The motor head of a dust collector is a 1 mm steel drum, 250 mm across, under a cap whose inner radius is 139 mm. Four identical posts hold the cap off the drum, so that the exhaust can leave all round between them. Each stands radially on the drum's outside in an 8.1 mm hole and takes one M5 × 10 screw through the 1 mm cap and a 0.6 mm lock washer. The whole head, about 55 N, is lifted by the cap, and the cap is earthed through these screws. That makes 12,000 posts a year.

Between drum and cap there are 139 − 125 = 14 mm, so the post is 13.8 mm long; its flat end then just fits inside the curved cap. I turn it from 11 mm bright S235 bar, which welds well to the drum.

An 8 mm spigot, 2 mm long, drops into the drum's hole and centres the post before welding, so no jig has to find the place. It doesn't set the post square: the flat shoulder can rock on the round drum, and a lean of 1° lifts the outer end's edge by 5.5 × sin 1° = 0.1 mm, which is all the room it has inside the cap. So the post is held square while it is tacked. Its end has a 0.3 mm chamfer to start it.

The M5 thread goes right through. The screw reaches 10 − 1.6 = 8.4 mm in, plenty for a quarter of 55 N, and a through hole taps without chips packing at the bottom. At 11 mm wide, four posts take little of the exhaust gap. The thread is masked when the head is powder coated, and so is the cap's seat under each lock washer, which keeps the earth path bare.

CAD program (OpenSCAD, mm):

```openscad
// Cap post. Holds the cap off the shell: the exhaust leaves through the gap.

$fn = 96;

POST_LENGTH = 13.8;
POST_SPIGOT = 8;
POST_D = 11;
POST_SPIGOT_LENGTH = 2;
POST_THREAD_D = 5;
POST_CHAMFER = 0.3;

eps = 0.01;

module boss(diameter, start, end) {
    translate([0, 0, start])
        cylinder(d = diameter, h = end - start);
}

module bore(diameter, start, end) {
    boss(diameter, start - eps, end + eps);
}

module post() {
    difference() {
        union() {
            boss(POST_D, 0, POST_LENGTH);
            boss(POST_SPIGOT, -POST_SPIGOT_LENGTH + POST_CHAMFER, eps);
            translate([0, 0, -POST_SPIGOT_LENGTH])
                cylinder(d1 = POST_SPIGOT - 2 * POST_CHAMFER, d2 = POST_SPIGOT, h = POST_CHAMFER);
        }
        bore(POST_THREAD_D, -POST_SPIGOT_LENGTH, POST_LENGTH);
    }
}

post();
```
